The electronics on top of our drone need a cover that comes off for service. A satellite antenna and a compass sit under it, so it must let radio through and be non-magnetic. Fifty a year, for dry weather.

Heights are from the hub plate's top, radii from its centre. The plate is 174 mm across. The tallest things are a 54 mm square board with 3 mm corners and its top at 65.8, screw heads on it up to 67.5 at radius 33, and a 25 mm square antenna up to 69.8. Plugs reach 18.4 high at radius 70.

Three lugs stand at 0, 120 and 240 degrees. Their outer faces lie on a cone of radius 85.4 at the plate, narrowing by 3 degrees over 8 mm of height. Each takes a 2.9 mm tapping screw, square to its face, at height 4.

Radio has to pass, so the cover is plastic. Fifty a year don't pay for an injection mould, but they do pay for one turned plug, so I vacuum-form it from ABS with a 1.5 mm wall.

The inside is a sphere of radius 83.7 mm with its centre 6 mm below the plate's top. That leaves about 3 mm at the board's corners, the tightest place. Because the centre lies below the rim, the wall leans inward everywhere and comes off the plug.

The bottom 8 mm is a cone of 3 degrees that matches the lugs, so the screws pull wall and lug together face to face. Their holes are 3.2 mm, drilled square to the cone after trimming. The rim stops 0.4 mm above the plate, so a slightly long trim doesn't hold the cover off its lugs.

Three shallow ring ribs, 0.6 mm high, run round the shoulder.

The model, in FreeCAD:

```python
"""Dome."""

import FreeCAD as App
import Part
from FreeCAD import Vector
from math import cos, radians, sin, tan

M3_CLEAR = 3.2
DOME_R, DOME_WALL, DOME_CENTRE = 83.7, 1.5, -6  # inside sphere; its centre lies under the rim
SKIRT_R, SKIRT_H, SKIRT_DRAFT, RIM_GAP = 85.4, 8, 3, 0.4
RIB_ANGLES, RIB_SPAN, RIB_H = (28, 33.5, 39), 4.6, 0.6
LUG_ANGLES = (0, 120, 240)
LUG_Z = 4
ORIGIN, AXIS_Z = Vector(0, 0, 0), Vector(0, 0, 1)


def polar(r, angle):
    return r * cos(radians(angle)), r * sin(radians(angle))


DOME_SCREW_R = SKIRT_R - LUG_Z * tan(radians(SKIRT_DRAFT)) + DOME_WALL
DOME_SCREW = Vector(DOME_SCREW_R, 0, LUG_Z)
DOME_SCREW_WAY = Vector(cos(radians(SKIRT_DRAFT)), 0, sin(radians(SKIRT_DRAFT)))


def dome_section(wall, below=0.0):
    """Half the room under the dome, grown by wall."""

    def ball(a, more=0):
        x, z = polar(DOME_R + wall + more, a)
        return Vector(x, 0, z + DOME_CENTRE)

    def skirt(z):
        return Vector(SKIRT_R + wall - z * tan(radians(SKIRT_DRAFT)), 0, z)

    start = 12
    edges = Part.makePolygon(
        [ball(90), Vector(0, 0, -below), skirt(-below), skirt(SKIRT_H), ball(start)]
    ).Edges
    for a in RIB_ANGLES:
        foot = a - RIB_SPAN / 2
        edges.append(Part.Arc(ball(start), ball((start + foot) / 2), ball(foot)).toShape())
        start = a + RIB_SPAN / 2
        edges.append(Part.Arc(ball(foot), ball(a, RIB_H), ball(start)).toShape())
    edges.append(Part.Arc(ball(start), ball((start + 90) / 2), ball(90)).toShape())
    return Part.Face(Part.Wire(edges))


outside = dome_section(DOME_WALL, -RIM_GAP).revolve(ORIGIN, AXIS_Z, 360)
inside = dome_section(0, 1).revolve(ORIGIN, AXIS_Z, 360)
dome = outside.cut(inside)

screw_hole = Part.makeCylinder(M3_CLEAR / 2, 5, DOME_SCREW + DOME_SCREW_WAY, DOME_SCREW_WAY * -1)
for a in LUG_ANGLES:
    dome = dome.cut(screw_hole.rotated(ORIGIN, AXIS_Z, a))

result = dome
Part.show(result)
```
